People lift a pool-cleaning robot out of the water by this bar, which joins the two arms of its handle. The datum is the midpoint between the two pairs of pegs.

- Pegs: 7.6 mm thick, at 96 mm to each side, coming in from front and back. Their tips are 20 mm apart.
- Each arm's hollow head holds the bar at two places: in its end wall, about 80 mm out, and in a saddle 108 to 109.6 mm out. Both will be cut to the bar's section. The heads have room for it to 113 mm.
- The arms are ASA, and the bar is to be joined to them for good.
- Load: 120 N upward at the middle, with wet hands.
- The handle floats upright in the water, so the bar should weigh next to nothing there.
- Full sun, chlorinated water; 30,000 a year.

A solid bar this thick would sink in on cooling and weigh three times as much. I blow a tube instead: it comes out curved and hollow in one step. ASA stands the sun and welds to the arms.

The section is an oval of 30 by 27 mm, which fills a hand, with a 2.5 mm wall. Taken as free between the saddles, 120 N × 216 mm / 4 = 6.5 N m gives 5.5 MPa, far below what ASA bears. The bar arches upward on a radius of 600 mm, so the hand settles in the middle.

It is trimmed to 112 mm each way, which reaches past both saddles. The ends stay open and the tube floods; its 49 g of ASA then weigh almost nothing in water. Two cross holes of 8 mm take the pegs. They lie at half height, where lifting strains the wall least.

CAD program (FreeCAD, mm):

```python
"""Grip. A blown tube. Each end lies in the end wall and the saddle of an arm, and is welded there; the arms' pegs go into its two cross holes.
x runs along the bar, y from back to front, z up; the origin lies 439.8 mm below the brief's datum."""

import math
import FreeCAD as App
import Part
from FreeCAD import Vector

WALL = 2.5
GRIP_Z, GRIP_BEND, GRIP_HALF, GRIP_PEG_X, GRIP_HOLE, GRIP_SECTION = 447.5, 600, 113, 96, 8, (15, 13.5)


def cuboid(x0, x1, y0, y1, z0, z1):
    return Part.makeBox(x1 - x0, y1 - y0, z1 - z0, Vector(x0, y0, z0))


def mirrored(x, y):
    return [(x, y), (-x, y)]


def grip_body(grow=0.0, more=0.0):
    swing = math.degrees(math.asin((GRIP_HALF + more) / GRIP_BEND))
    centre = Vector(0, 0, GRIP_Z)
    ellipse = Part.Ellipse(centre - Vector(0, GRIP_SECTION[0] + grow, 0), centre - Vector(0, 0, GRIP_SECTION[1] + grow), centre)
    section = Part.Face(Part.Wire([ellipse.toShape()]))
    pivot, axis = Vector(0, 0, GRIP_Z - GRIP_BEND), Vector(0, 1, 0)
    section.rotate(pivot, axis, -swing)
    return section.revolve(pivot, axis, 2 * swing)


GRIP_PEG = (-GRIP_PEG_X, GRIP_Z - GRIP_BEND + math.sqrt(GRIP_BEND ** 2 - GRIP_PEG_X ** 2))

grip = grip_body(0, 8)
grip = grip.cut(grip_body(-WALL, 9))
grip = grip.common(cuboid(-GRIP_HALF + 1, GRIP_HALF - 1, -20, 20, 400, 480))
for x, z in mirrored(*GRIP_PEG):
    grip = grip.cut(Part.makeCylinder(GRIP_HOLE / 2, 40, Vector(x, -20, z), Vector(0, 1, 0)))

result = grip
Part.show(result)
```
